A mains cord, 5.8 mm in diameter, runs inside the square steel tubes of a moving arm. It enters and leaves each tube through a punched window, and it needs protection from the edges.

- Window: 21 x 7.9 mm with 1.5 mm corners, long side along the tube, in a 1 mm wall.
- The tube's face is 13 mm wide, and 11 mm is clear inside.
- The cord passes at a slant and shifts a little whenever the arm moves.
- Push in by hand from outside, without glue, and stay in when the cord is drawn through.
- No hard edge may touch the sheath.

Dry indoor use, in plain view. Each product has four, so 80,000 a year.

A soft grommet does this in one piece. I mould it in TPE, which can strip off the mould over its own barb and squeeze through the window.

The neck is 0.1 mm smaller than the window and 1.1 mm long for the 1 mm wall. Behind it the barb is 0.35 mm larger than the window on each side, and it tapers so that a thumb can push it in. Outside, a flange of 26 x 11 x 3 mm covers the punched edge and stays inside the 13 mm face.

The opening is 19.3 x 6.2 mm at its narrowest. That leaves 0.4 mm across the cord and plenty of length for its slant. It widens by 2 degrees a side towards the outside, which also frees the core. The barb reaches only 1 mm past the wall, so the cord has room to turn along the tube.

The part in FreeCAD (millimetres):

```python
"""Cable guide. A grommet with an opening of 19.3 x 6.2 at its narrowest, for the 5.8 mm cord."""

import math

import FreeCAD as App
import Part
from FreeCAD import Vector

TUBE_WALL = 1
GUIDE_L = 26
GUIDE_W = 11
GUIDE_H = 3
GUIDE_HOLE = (21, 7.9)
GUIDE_WALL = 0.85


def rounded_rect(length, width, radius, z):
    x = length / 2 - radius
    y = width / 2 - radius
    corners = [(x, y, 0), (-x, y, 90), (-x, -y, 180), (x, -y, 270)]
    arcs = [
        Part.makeCircle(radius, Vector(cx, cy, z), Vector(0, 0, 1), angle, angle + 90)
        for cx, cy, angle in corners
    ]
    edges = []
    for arc, next_arc in zip(arcs, arcs[1:] + arcs[:1]):
        edges.append(arc)
        edges.append(Part.makeLine(arc.Vertexes[-1].Point, next_arc.Vertexes[0].Point))
    return Part.Wire(edges)


def tapered_block(length, width, radius, z, height, taper):
    inset = abs(height) * math.tan(math.radians(taper))
    start = rounded_rect(length, width, radius, z)
    end = rounded_rect(length - 2 * inset, width - 2 * inset, radius - inset, z + height)
    return Part.makeLoft([start, end], True, True)


length, width = GUIDE_HOLE
guide = tapered_block(GUIDE_L, GUIDE_W, 1.5, 0, GUIDE_H, 5)

# neck and barb
neck = Part.Face(
    rounded_rect(length - 0.1, width - 0.1, 1.5, -TUBE_WALL - 0.1)
).extrude(Vector(0, 0, TUBE_WALL + 0.1))
barb = tapered_block(length + 0.7, width + 0.7, 1.9, -TUBE_WALL - 0.1, -0.9, 25)

opening = tapered_block(
    length - 2 * GUIDE_WALL,
    width - 2 * GUIDE_WALL,
    0.7,
    -TUBE_WALL - 1,
    GUIDE_H + TUBE_WALL + 1,
    -2,
)

result = guide.fuse(neck).fuse(barb).cut(opening).removeSplitter()
Part.show(result)
```
